Six M5 screws clamp a wooden aircraft propeller to its hub. We need the part under their heads, which must also steady the nose of the spinner that covers the hub.

Datum: the front face of the propeller's boss, on its axis.

- The screws lie on a 60 mm circle, with heads 8.5 mm across. Each pulls about 5 kN.
- Metal sleeves, 10 mm outside and 6 mm inside, end flush with the boss around each screw.
- The spinner's nose has a 50 mm hole; its wall lies from 88.5 to 89.7 mm ahead of the datum.
- The spinner weighs about 1 kg and turns at up to 1,150 rpm; take 15 N sideways at the nose.
- Air entering the nose hole must get out into the spinner.
- Twelve a year, for -60 to +50 °C.

Both jobs share one axis, so one turned piece does them: a flange 80 mm across and 3 mm thick, with a hollow stub in front. The flange bears on the sleeves, so the clamp bypasses the wood. Under a head, 5 kN on about 33 mm² is 150 MPa, which 7075 takes easily.

The stub is 49.8 mm across, 0.1 mm a side under the spinner's hole. It is 90 mm long, so its tip just passes the nose wall, and a 0.8 mm chamfer leads the spinner on. The chamfer starts at 89.2 mm, so only 0.7 mm of the 1.2 mm wall sits on the full diameter. The stub clears the screw heads by 0.85 mm. Its 1.5 mm wall is ample for 15 N.

Four 25 mm holes in the stub's side let the air out; together they exceed the area of its bore. The screws can lean 0.5 mm in their sleeves and the plate's holes are 5.5 mm, so the plate can sit up to 0.75 mm off centre, and the spinner's nose 0.1 mm more. At 1,150 rpm that costs 1 kg x 0.85 mm x 120² = 12.2 N, still under the 15 N.

The part in OpenSCAD (millimetres):

```openscad
// Crush plate.
// Its stub centres the spinner's nose, and is vented sideways.

$fn = 180;

SPINNER_INLET = 50;
HUB_D = 30;
HUB_FLANGE_D = 80;
PROP_CIRCLE = 60;
CRUSH_T = 3;
STUB_L = 90;
STUB_WALL = 1.5;
STUB_PLAY = 0.1;
STUB_HOLE = 25;
STUB_R = SPINNER_INLET / 2 - STUB_PLAY;
STUB_CHAMFER = 0.8;
PROP_HOLE = 5.5;
eps = 0.01;

module circle_of(d, count, start = 0) {
    for (i = [0 : count - 1])
        rotate([0, 0, start + 360 * i / count])
            translate([d / 2, 0, 0])
                children();
}

module crush_plate() {
    difference() {
        rotate_extrude()
            polygon([
                [HUB_D / 2, 0],
                [HUB_FLANGE_D / 2, 0],
                [HUB_FLANGE_D / 2, CRUSH_T],
                [STUB_R, CRUSH_T],
                [STUB_R, STUB_L - STUB_CHAMFER],
                [STUB_R - STUB_CHAMFER, STUB_L],
                [STUB_R - STUB_WALL, STUB_L],
                [STUB_R - STUB_WALL, CRUSH_T],
                [HUB_D / 2, CRUSH_T]
            ]);

        circle_of(PROP_CIRCLE, 6, 30)
            translate([0, 0, -eps])
                cylinder(d = PROP_HOLE, h = CRUSH_T + 2 * eps);

        for (a = [0, 90])
            translate([0, 0, STUB_L / 2])
                rotate([0, 90, a])
                    cylinder(d = STUB_HOLE, h = HUB_FLANGE_D, center = true);
    }
}

crush_plate();
```
